Where a vertical tow pin comes up through the deck of a vehicle, dirt must be kept out of the guide below. Heights are from the deck's top.
- The pin is 30 mm across. Lowered, its top is 6 mm above the deck, and has a 2 mm chamfer. Its sideways load belongs to the guide, so this part must not touch it.
- A metal-cased wiper ring, 30 × 38 × 5 mm, is to be held round the pin, open to the top.
- The deck is 3 mm thick, with a 47 mm hole and 8 mm screw holes. It is placed only roughly, and must not decide where the wiper sits.
- Under it is a steel plate with a 45 mm bore on the pin's axis and four M6 threads on a 60 mm circle. The guide fills that bore up to 7 mm below the deck's top.
- Carts pass 20 mm above the deck.
- It comes off whenever the deck is lifted; 120 a year.

The wiper must be true to the pin, and only the plate under the deck is. The part is therefore a flanged ring with a spigot that reaches through the deck into the plate's bore. It is round throughout, so I turn it from C45, then drill and blacken it.

The spigot is 44.95 mm across and 6 mm long: 3 mm pass the deck, 3 mm centre the ring in the plate, and 1 mm stays free above the guide.

The flange is 76 mm across and 6 mm high, which leaves 14 mm under a passing cart. A recess of 38 × 8 mm in its top takes the wiper and leaves 4 mm of steel under it. A recess only as deep as the wiper, 5 mm, would hold it too high: its lip is at its top edge, which would be 6 mm above the deck, but the lowered pin is full width only up to 4 mm, so dirt would get past. Pressed down to the floor of the deeper recess, the wiper has its top 3 mm above the deck, 1 mm below the pin's chamfer. The recess reaches 2 mm into the spigot, whose wall is 3.5 mm thick there. Dirt can lie in the 3 mm above the wiper, but outside its lip.

The bore is 32 mm, 1 mm clear of the pin all round, so only rubber touches it. Four countersunk M6 holes keep the top smooth, and its outer edge has a 1 mm chamfer.

The model, in CadQuery:

```python
"""Pin collar."""

import cadquery as cq

RUNNING = 0.05
COLLAR_D = 76
COLLAR_H = 6
COLLAR_PCD = 60
SPIGOT_D, SPIGOT_L, COLLAR_BORE, WIPER = 45, 6, 32, (38, 5)  # only the wiper touches the pin
WIPER_DOWN = 3  # from the collar's top to the wiper's, which must lie below the lowered pin's chamfer
CLEAR = {3: 3.4, 4: 4.5, 5: 5.5, 6: 6.6, 8: 9, 10: 11, 12: 13}
SINK = 2.24

recess, floor = WIPER[0], COLLAR_H - WIPER_DOWN - WIPER[1]

collar = (
    cq.Workplane("XY")
    .circle(COLLAR_D / 2)
    .extrude(COLLAR_H)
    .faces(">Z")
    .edges()
    .chamfer(1)
    .faces("<Z")
    .workplane()
    .circle((SPIGOT_D - RUNNING) / 2)
    .extrude(SPIGOT_L)
    .faces("<Z")
    .edges()
    .chamfer(0.5)
    .faces(">Z")
    .workplane()
    .cboreHole(COLLAR_BORE, recess, COLLAR_H - floor)
)

# lead-ins of the wiper's recess and of the bore below it
collar = collar.faces(">Z").edges(cq.selectors.RadiusNthSelector(0)).chamfer(0.3)
collar = collar.edges(cq.selectors.RadiusNthSelector(0)).edges(">Z").chamfer(0.5)

collar = (
    collar.faces(">Z")
    .workplane(origin=(0, 0, COLLAR_H))
    .polarArray(COLLAR_PCD / 2, 0, 360, 4)
    .cskHole(CLEAR[6], SINK * 6, 90)
)

result = collar
```
